Two push rods tilt a robot's foot by an axle above the heel. Your part holds that axle.

Origin on the foot's roll axis, under the ankle; y backward, z up. The foot plate's top is at z = -14. The plate is 6 mm thick and can be reached from below until the sole goes on. The axle lies along x at y = 44, z = 22. It is 10 mm across where it is held, pressed in, and carries a rod's ball at x = ±37. The balls' inner faces are at ±29, and the rod eyes need room to tilt. On the plate, y = 29 to 70 is free.

Each rod pushes or pulls with about 0.68 kN. In roll they act against each other, and because the rods lean, much of that couple can twist the part about the vertical. 40 a year; indoor use.

The twist decides the fixing. Two rods of 0.68 kN, 74 mm apart, make up to 50 N m. Two M5 screws from below clamp with about 14 kN; at 0.15 friction and a mean lever of 10 mm that holds only 21 N m.

So two 4 mm dowels share the base with the screws. They sit on a diagonal, 20.8 mm apart, and each takes 50 / 0.0208 = 2.4 kN. Over 4 mm of engagement that is 150 MPa on the hole, which is why the post is 7075. The holes are reamed 5 mm deep, with a small lead-in.

In side view the post tapers from a 27 mm long base to a 9 mm radius round the axle. It is 20 mm thick, which gives the press fit its length and leaves 19 mm to each ball for the rod eyes. The outline is one milled profile, with 0.8 mm chamfers on both faces. The M5 threads are 11 mm deep.

The model, in build123d:

```python
"""Rod post."""

import math
from build123d import *

PITCH = {2.5: 0.45, 3: 0.5, 4: 0.7, 5: 0.8, 6: 1.0}
LEAD = 0.4
EDGE = 0.8
DOWEL_D = 4
ROD_PIVOT = (44, 22)
AXLE_D = 10
POST_X = 10
POST_BOLTS = [(0, ROD_PIVOT[0] + dy) for dy in (-6, 7)]
POST_DOWELS = [(x, ROD_PIVOT[0] + dy) for x, dy in ((6, -8), (-6, 9))]  # in roll the rods twist the post more than its screws' friction holds
FOOT_DOWEL_L = 8
POST_FIT = (DOWEL_D + 0.05, FOOT_DOWEL_L / 2 + 1)  # the post's reamed holes for its dowels, across and deep
FOOT_TOP = -14
ACROSS = {"x": Plane.YZ, "y": Plane(origin=(0, 0, 0), x_dir=(1, 0, 0), z_dir=(0, -1, 0)), "z": Plane.XY}  # sketches show (y, z), (x, z), (x, y)
ALONG = {"x": Vector(1, 0, 0), "y": Vector(0, 1, 0), "z": Vector(0, 0, 1)}
CUT = Mode.SUBTRACT


def point(axis, spot, at):
    """The sketch point on the plane across that axis."""
    return ACROSS[axis].from_local_coords(spot) + ALONG[axis] * at


def belt(*wheels):
    """The outline taut round (u, v, radius), counter-clockwise; a negative radius is a hollow."""
    runs, edges = [], []
    for (u0, v0, r0), (u1, v1, r1) in zip(wheels, wheels[1:] + wheels[:1]):
        lean = (r0 - r1) / math.hypot(u1 - u0, v1 - v0)
        heading = math.atan2(v1 - v0, u1 - u0) - math.acos(lean if abs(lean) < 1 - 1e-9 else math.copysign(1, lean))
        out = Vector(math.cos(heading), math.sin(heading))
        runs.append((Vector(u0, v0) + out * r0, Vector(u1, v1) + out * r1, Vector(-out.Y, out.X)))
    for (start, end, way), (following, _, _) in zip(runs, runs[1:] + runs[:1]):
        if (end - start).length > 1e-6:
            edges.append(Edge.make_line(start, end))
        if (following - end).length > 1e-6:
            edges.append(Edge.make_tangent_arc(end, way, following))
    return Face(Wire(edges))


def discs(centres, d):
    return [Face(Wire.make_circle(d / 2, Plane(origin=(*c, 0)))) for c in centres]


def prism(sketch, axis, start, end, mode=Mode.ADD):
    """Extrudes a sketch, or several, from start to end along the axis."""
    faces = [f for s in (sketch if isinstance(sketch, list) else [sketch]) for f in s.faces()]
    there = Location(ALONG[axis] * start) * ACROSS[axis].location
    extrude([f.moved(there) for f in faces], amount=abs(end - start), dir=ALONG[axis] * math.copysign(1, end - start), mode=mode)


def holes(axis, centres, d, start, end):
    prism(discs(centres, d), axis, start, end, CUT)


def tapped(axis, centres, size, start, end):
    """Blind threads, drilled three pitches deeper."""
    holes(axis, centres, size, start, end)
    holes(axis, centres, size - PITCH[size], end, end + math.copysign(3 * PITCH[size], end - start))


def lead_in(axis, centres, d, at, inward, size=LEAD):
    """Chamfers the mouths of bores that go in along the axis (inward 1) or against it (-1)."""
    add([Solid.make_cone(d / 2 + size, d / 2, size, Plane(origin=point(axis, c, at), z_dir=ALONG[axis] * inward)) for c in centres], mode=CUT)


def ease(builder, axis, at, size=EDGE):
    """Chamfers the outline of the face that lies across the axis there."""
    flats = [f for f in builder.faces().filter_by(ACROSS[axis]) if abs(f.center().dot(ALONG[axis]) - at) < 1e-4]
    chamfer([e for f in flats for e in f.outer_wire().edges()], size)


y, z = ROD_PIVOT
with BuildPart() as post:
    prism(belt((y, z, 9), (y - 13, FOOT_TOP, 0), (y + 14, FOOT_TOP, 0)), "x", -POST_X, POST_X)
    ease(post, "x", POST_X)
    ease(post, "x", -POST_X)
    holes("x", [ROD_PIVOT], AXLE_D, -POST_X, POST_X)
    tapped("z", POST_BOLTS, 5, FOOT_TOP, FOOT_TOP + 11)
    holes("z", POST_DOWELS, POST_FIT[0], FOOT_TOP, FOOT_TOP + POST_FIT[1])
    lead_in("z", POST_DOWELS, POST_FIT[0], FOOT_TOP, 1, 0.3)

result = post.part
```
